- Lines the socket in which the steering pivot of a skateboard truck turns, keeping metal off metal.
- Datum: the socket's mouth, depth measured inward.
- Socket, in cast aluminium: 15 mm bore, 10 mm deep, then a 118° drill point to 14.5 mm.
- Pivot: an 11 mm aluminium pin with a ball end, the ball's centre 6 mm deep. It turns ±30° and rocks slightly as the truck's bushings give.
- The moving part's shoulder is 1.5 mm outside the mouth.
- Thrust into the socket: up to 770 N.
- Must stay in place when the truck is taken apart. Rain and grit.
- 40,000 a year.

The pin has to turn, rock and push hard against the bottom, so the liner should be tough and slightly elastic. I choose TPU, injection moulded, with a ball-ended core pin forming the inside.

The outside copies the drilled socket, point included, but at 15.3 mm across. The 0.3 mm of interference holds the cup in. Because it reaches the socket's floor, thrust goes straight into the casting: 770 N over the pin's 95 mm² is about 8 MPa.

The bore is moulded at 11.6 mm, with a round floor that meets the ball 11.5 mm below the mouth. That leaves a wall of about 1.9 mm and 3 mm under the ball.

The socket then squeezes the cup from 15.3 to 15 mm. TPU keeps its volume, so the bore closes to about 11.2 mm, 0.1 mm clear of the pin all round. A bore moulded at 11.2 mm would close to about 10.8 mm and grip the 11 mm pin by 0.2 mm.

A lip 17 mm across and 1 mm thick lies on the mouth, 0.5 mm short of the moving shoulder. The mould parts at the top of this lip.

CAD program (OpenSCAD, mm):

```openscad
// Pivot cup. Pressed to the floor of the socket, which takes the pivot's thrust; its lip lies on the mouth at z = 0.

$fn = 96;

PIVOT_D = 11;
PIVOT_Y = -46;  // centre of the pivot's ball end; like SOCKET_MOUTH, counted along the pivot's axis from the truck's kingpin
SOCKET_D = 15;
SOCKET_MOUTH = -40;
SOCKET_DEPTH = 10;
DRILL_POINT = 118;
CUP_FIT = 0.3;

// The press fit closes the bore by 0.2 all round, which leaves the pin 0.1 clear
lip = 1;
bore = PIVOT_D / 2 + 0.3;
centre = PIVOT_Y - SOCKET_MOUTH + 0.3;

// Half section of the drilled pivot socket, below its mouth.
module socket_outline(d = SOCKET_D) {
    point = SOCKET_D / 2 / tan(DRILL_POINT / 2);
    polygon([[0, 0], [0, -SOCKET_DEPTH - point], [d / 2, -SOCKET_DEPTH], [d / 2, 0]]);
}

// Full section of the bore, open at the top.
module round_bottomed_bore() {
    translate([0, centre]) circle(r = bore);
    translate([-bore, centre]) square([2 * bore, 2 * lip - centre]);
}

module cup() {
    rotate_extrude()
        difference() {
            union() {
                socket_outline(SOCKET_D + CUP_FIT);
                square([SOCKET_D / 2 + lip, lip]);
            }
            round_bottomed_bore();
        }
}

cup();
```
